A thin plastic housing covers our kiosk's foot, and visitors step on it. Please design the stiffener under its top.

Zero is the column's axis, with y to the rear. The underside of the housing's top is flat out to a radius of 167 mm in front and at the sides, and to y = 14 at the back. The housing is 3 mm ABS. Two legs, 60 mm in diameter, pass through at x = ±113, y = −60, in 62 mm holes.

Support comes from steel ribs in front of and behind each leg, 6 mm wide, reaching from 30 to 44 mm from the leg's axis. Their height will be set to meet your part. There are 20 mm of room below the housing.

Load: 800 N from a foot, midway between the legs. It should give no more than about 3 mm. 40 a year.

The part bridges 226 mm between the legs and is bonded to an ABS housing. ABS sheet bonds well to it and grows with it in the warmth.

With 800 N at mid-span, the moment is 800 x 226 / 4 = 45 N m over a width of 182 mm. A 12 mm plate alone sees 10 MPa. Bonded to the 3 mm housing it acts as 15 mm and gives about 2 mm. A 6 mm plate would give about 8 mm.

The outline follows the flat it is bonded to: radius 170 mm in front, and a straight edge at y = 12. At 170 mm the housing has only begun to curve, by 0.05 mm, which the bond fills. The rear corners are rounded to 8 mm.

The leg holes are 62 mm, like the housing's, so both slide down together. Everything is one flat outline, routed from 12 mm sheet. It must not be laser cut: ABS this thick melts and chars, and its fumes contain hydrogen cyanide.

CAD program (CadQuery, mm):

```python
"""Tread plate."""

import cadquery as cq

TREAD_R, TREAD_BACK, TREAD_T = 170, 12, 12  # under the cover's top: it takes a foot's weight to the gussets
POST_HOLE = 62
POSTS = [(-113, -60), (113, -60)]


def plan(r, back):
    """The half-round plan: an arc in front, and two straight flanks to y = back."""
    return (
        cq.Workplane("XY")
        .moveTo(-r, 0)
        .threePointArc((0, -r), (r, 0))
        .lineTo(r, back)
        .lineTo(-r, back)
        .close()
    )


plate = (
    plan(TREAD_R, TREAD_BACK)
    .extrude(TREAD_T)
    .edges("|Z and >Y")
    .fillet(8)
    .faces(">Z")
    .workplane(origin=(0, 0, TREAD_T))
    .pushPoints(POSTS)
    .hole(POST_HOLE)
)

result = plate
```
